Design the foot of a welding robot, 600 a year, with coordinates in mm from its turning axis at floor level: it stands on M16 anchors at (±130, ±130) and 10 mm pins at (−100, −134) and (100, 134), and takes 1,400 N m of tilt. A reducer sits at z = 205 with a 140 pilot, nine M10 screws from below and an 8 mm pin on a 116 circle, the pin at 20° from +x, and an oil port at radius 62, at 140°; under that deck, at z = 185, hang a 55 mm cable sleeve on four M5 (68 circle) and an earth bar on two M5 at (±27, 71), and at z = 189 a cable fence on two M5 at (±38, 106). A 270 mm floor plate closes the underside on six M5 (256 circle), a 170 × 141 connector plate the rear at y = 175 on six M5 (x = ±76; z = 35, 96.5 and 158), a 36 × 35 stop pin is pressed in at (0, 167, 208), and a zeroing pin reads a notch at (0, 140, 248), 4 mm under the turning column.

One sand casting in ductile iron joins foot, drum, deck and connector box, which as a weldment would need many seams and still the same machining. The foot is 307 mm square. Only its corner pads reach the floor, 3 mm below the rest, so little has to be milled flat.

The deck is 20 mm thick between machined faces. With 1,400 N m of tilt the worst M10 screw sees 2 × 1,400 / (9 × 0.058) = 5.4 kN, which is modest for that size.

An O-ring groove in the deck seals the reducer's face. From the oil port a 9 mm drilling runs along the deck to a threaded drain at the outside, so oil can be changed with the robot in place. A solid boss above the connector box holds the stop pin. In a blind socket the pin would trap air as it is pressed to the bottom, so a 6 mm vent runs from the socket's floor at z = 173 through 14 mm of iron into the connector opening. The rim rises to z = 248 and carries the V notch for the zeroing pin. Outer walls have draft, except the upright connector face, and one core shapes the room below the deck. The stop pin's boss overhangs the connector face by 23 mm, so the pattern can't be drawn past it: a second core, set outside against that face, must shape the face and the boss's underside.

CAD program (CadQuery, mm):

```python
"""Base."""

import math
import cadquery as cq

X, Y, Z = cq.Vector(1, 0, 0), cq.Vector(0, 1, 0), cq.Vector(0, 0, 1)
COARSE = {5: 0.8, 10: 1.5}
CLEAR = {10: 11, 16: 18}
DRAFT = 1.5


def polar(radius, angle):
    return radius * math.cos(math.radians(angle)), radius * math.sin(math.radians(angle))


def ring(z, radius, count, start=0):
    return [cq.Vector(*polar(radius, start + k * 360 / count), z) for k in range(count)]


def facing(origin, out):
    """The plane at origin whose normal is out."""
    return cq.Plane(origin, (X - out * out.x).normalized(), out)


def plan(z):
    """The plane of (x, y) at that height."""
    return cq.Workplane("XY", origin=(0, 0, z))


def side(y, z=0):
    """The plane of (x, z) at that y; its normal is -y."""
    return cq.Workplane("XZ", origin=(0, y, z))


def box(u0, u1, v0, v1, radius=0):
    return [(u0, v0, radius), (u1, v0, radius), (u1, v1, radius), (u0, v1, radius)]


def outline(corners, plane):
    """A closed wire within corners (u, v) or (u, v, radius)."""
    points, ends = [cq.Vector(c[0], c[1]) for c in corners], []
    for k, (corner, p) in enumerate(zip(corners, points)):
        radius = corner[2] if len(corner) > 2 else 0
        if radius:
            a, b = (points[k - 1] - p).normalized(), (points[(k + 1) % len(points)] - p).normalized()
            half = math.acos(a.dot(b)) / 2
            ends.append((p + a * (radius / math.tan(half)), p + (a + b).normalized() * (radius / math.sin(half) - radius), p + b * (radius / math.tan(half))))
        else:
            ends.append((p,))
    wire = plane.moveTo(ends[0][-1].x, ends[0][-1].y)
    for end in ends[1:] + ends[:1]:
        wire = wire.lineTo(end[0].x, end[0].y)
        if len(end) > 1:
            wire = wire.threePointArc(end[1], end[2])
    return wire.close()


def inset(corners, by):
    """Anticlockwise corners of a convex outline, moved inward."""
    points, out = [cq.Vector(c[0], c[1]) for c in corners], []
    for k, (corner, p) in enumerate(zip(corners, points)):
        a, b = (p - points[k - 1]).normalized(), (points[(k + 1) % len(points)] - p).normalized()
        q = p + Z.cross(a + b) * (by / (1 + a.dot(b)))
        radius = corner[2] if len(corner) > 2 else 0
        out.append((q.x, q.y, radius and max(radius - by, 1)))
    return out


def lean(height, angle=DRAFT):
    return abs(height) * math.tan(math.radians(angle))


def turn(profile):
    """Revolves a half section (radius, height) about Z."""
    return outline(profile, cq.Workplane("XZ")).revolve(360, (0, 0, 0), (0, 1, 0))


def frustum(lower, upper, z, height, edge=0):
    """From one outline straight to another, the far edge rounded."""
    wires = [outline(lower, plan(z)).val(), outline(upper, plan(z + height)).val()]
    body = cq.Workplane(obj=cq.Solid.makeLoft(wires, True))
    return body.faces(">Z").edges().fillet(edge) if edge else body


def drafted(corners, z, height, edge=0):
    return frustum(corners, inset(corners, lean(height)), z, height, edge)


def plain(mouths, out, d, depth, pitch=0, blind=False, spot=None):
    """Cutters for like holes: their mouths, the way out of the metal, size and depth. spot is a counterbore over the mouth, (diameter, height)."""
    r, core = d / 2, (d - pitch) / 2
    mouth = [(0, spot[1]), (spot[0] / 2, spot[1]), (spot[0] / 2, 0), (r, 0)] if spot else [(0, 0.5), (r, 0.5)]
    if blind:
        drilled = depth + 3 * pitch
        run_out = [(core, -depth), (core, -drilled)] if pitch else []
        end = [(r, -depth), *run_out, (0, -drilled - 0.6 * core)]
    else:
        end = [(r, -depth - 0.5), (0, -depth - 0.5)]
    hole = turn(mouth + end).val()
    return cq.Workplane().newObject([hole.moved(facing(p, out).location) for p in mouths])


def clear(mouths, out, screw, depth, **more):
    return plain(mouths, out, CLEAR[screw], depth, **more)


def tapped(mouths, out, d, depth, blind=True, pitch=None):
    return plain(mouths, out, d, depth, pitch=pitch or COARSE[d], blind=blind)


def dowel_hole(mouths, out, d=8):
    return plain(mouths, out, d, d + 1, blind=True)


def seat(mouth, out, d, depth, lead=0.5):
    """The cutter for a machined bore: the middle of its mouth, the way out of the metal, size, depth and lead-in."""
    r = d / 2
    rim = [(r + lead + 0.5, 0.5), (r, -lead)] if lead else [(r, 0.5)]
    bore = turn([(0, 0.5), *rim, (r, -depth), (0, -depth)]).val()
    return cq.Workplane(obj=bore.moved(facing(mouth, out).location))


FOOT, FOOT_TOP, FOOT_RELIEF, FOOT_PAD, ANCHOR_SQUARE, BASE_TOP = 307, 20, 3, 72, 260, 248
BASE_DRUM = [(0, 10), (151.5, 10), (147.5, 222), (146.2, 224), (145.6, BASE_TOP, 2), (135, BASE_TOP, 2), (133.5, 207, 6), (84, 207), (81, 210), (0, 210)]
DECK_UNDER, DECK_TOP = 185, 205
BASE_ROOM = [(0, -40), (118, -40), (120, FOOT_RELIEF), (120, FOOT_TOP), (139, FOOT_TOP, 6), (136, 189, 8), (82, 189), (75, DECK_UNDER - 3), (25, DECK_UNDER - 3), (25, 214), (24, 240), (0, 240)]
GASKET = 1.2
SHEET = 2
PANEL_Y = 174.8
PANEL_HALF = 85
PANEL_HIGH = 167
PANEL_WINDOW, PANEL_ROOM = box(-66, 66, 45, 159, 10), box(-78, 78, FOOT_TOP + 1, 160, 8)
GLAND_DEPTH, GLAND_WIDER = 1.1, 4  # for an O-ring of 1.5 mm cord: squeezed 27%, filled to 80%
CARRIER_GROOVE = (35, 39, 2.3)
FLOOR_PLATE_Z = 6
FLOOR_DEPTH = FLOOR_PLATE_Z + SHEET + GASKET
A1_STOP_TOP, A1_STOP_DEPTH = cq.Vector(0, 167, 208), 35
A1_STOP_BOSS = [(-50, 137), (50, 137), (27, 198, 22), (-27, 198, 22)]
A1_GAUGE_R = 140
NOTCH_LENGTH, NOTCH_DEPTH = 16, 1.5
OIL_WAY = cq.Vector(*polar(1, 140))
OIL_PORT = OIL_WAY * 62 + Z * DECK_TOP
OIL_DRAIN = OIL_WAY * 148 + Z * 197
FENCE_Y = 94
FENCE_TOP = 189

BASE_SEATS = [
    seat(Z * 210, Z, 140, 210 - DECK_TOP),  # A1 carrier
    seat(Z * (DECK_UNDER - 3), -Z, 160, 3, 0),  # deck face
    seat(Z * DECK_UNDER, -Z, 55 + GLAND_WIDER, GLAND_DEPTH, 0),  # sleeve, its O-ring first
    seat(Z * (DECK_UNDER + GLAND_DEPTH), -Z, 55, DECK_TOP - DECK_UNDER - GLAND_DEPTH, 0.3),
    seat(cq.Vector(0, 0, 0), -Z, 272, FLOOR_DEPTH, 0),  # floor plate
    seat(OIL_PORT, Z, 8 + GLAND_WIDER, GLAND_DEPTH, 0),
    seat(A1_STOP_TOP, Z, 36, A1_STOP_DEPTH, 0),
]

ANCHORS = clear(ring(FOOT_TOP - 2, ANCHOR_SQUARE / math.sqrt(2), 4, 45), Z, 16, FOOT_TOP - 2, spot=(50, 3))
A1_CARRIER_BOLTS = clear(ring(DECK_UNDER, 58, 9), -Z, 10, DECK_TOP - DECK_UNDER)
FOOT_PINS = dowel_hole([(-100, -134, 0), (100, 134, 0)], -Z, 10)  # for the foundation's two locating pins
A1_STOP_VENT = plain([A1_STOP_TOP - Z * A1_STOP_DEPTH], Z, 6, 14)  # it lets the air out from under the pin, into the connector opening
A1_DOWEL = dowel_hole(ring(DECK_TOP, 58, 1, 20), Z)
A1_OIL_PORT = plain([OIL_PORT], Z, 6, 8, blind=True)
A1_OIL_WAY = plain([OIL_DRAIN], OIL_WAY, 9, 88, blind=True)
A1_OIL_DRAIN = tapped([OIL_DRAIN], OIL_WAY, 10, 10, pitch=1)
DRAIN = tapped([(0, -151.5, 33)], -Y, 10, 14, blind=False)
BASE_EARTH = tapped([(x, 71, DECK_UNDER) for x in (-27, 27)], -Z, 5, 12)
FENCE_THREADS = tapped([(x, FENCE_Y + 12, FENCE_TOP) for x in (-38, 38)], -Z, 5, 10)
SLEEVE_THREADS = tapped(ring(DECK_UNDER, 34, 4, 45), -Z, 5, 10)
FLOOR_THREADS = tapped(ring(FLOOR_DEPTH, 128, 6), -Z, 5, FOOT_TOP - FLOOR_DEPTH, blind=False)
PANEL_THREADS = tapped([(x, PANEL_Y, z) for x in (-76, 76) for z in (35, 96.5, 158)], Y, 5, 11)
BASE_HOLES = [ANCHORS, A1_CARRIER_BOLTS, FOOT_PINS, A1_STOP_VENT, A1_DOWEL, A1_OIL_PORT, A1_OIL_WAY, A1_OIL_DRAIN, DRAIN, BASE_EARTH, FENCE_THREADS,
              SLEEVE_THREADS, FLOOR_THREADS, PANEL_THREADS]


def base_body():
    half, corner = FOOT / 2, (FOOT - ANCHOR_SQUARE) / 2
    body = drafted(box(-half, half, -half, half, corner), FOOT_RELIEF, FOOT_TOP - FOOT_RELIEF, 3)
    sole = drafted(box(half - FOOT_PAD, half - 0.5, half - FOOT_PAD, half - 0.5, corner), FOOT_RELIEF, -FOOT_RELIEF)
    for quarter in range(4):
        body = body.union(sole.rotate((0, 0, 0), (0, 0, 1), 90 * quarter))
    body = body.union(turn(BASE_DRUM))
    # Connector box and the stop pin's boss at the rear
    body = body.union(frustum(box(-PANEL_HALF - 6, PANEL_HALF + 6, 90, PANEL_Y), box(-PANEL_HALF - 1, PANEL_HALF + 1, 90, PANEL_Y), FOOT_RELIEF, PANEL_HIGH))
    boss_z = FOOT_RELIEF + PANEL_HIGH
    return body.union(drafted(A1_STOP_BOSS, boss_z, A1_STOP_TOP.z - boss_z, 3))


def base_core():
    return (
        turn(BASE_ROOM)
        .union(outline(PANEL_WINDOW, side(PANEL_Y + 35)).extrude(120))
        .union(outline(PANEL_ROOM, side(PANEL_Y - 18)).extrude(70))
    )


base = base_body().cut(base_core())
for cutter in BASE_SEATS + BASE_HOLES:
    base = base.cut(cutter)

inner, outer, groove_depth = CARRIER_GROOVE
base = base.cut(plan(DECK_TOP).circle(outer).circle(inner).extrude(-groove_depth))

# A 90 degree V groove across the rim
notch = (
    side(A1_GAUGE_R + NOTCH_LENGTH / 2, BASE_TOP)
    .polyline([(0, -NOTCH_DEPTH), (NOTCH_DEPTH + 0.5, 0.5), (-NOTCH_DEPTH - 0.5, 0.5)])
    .close()
    .extrude(NOTCH_LENGTH)
)

result = base.cut(notch)
```
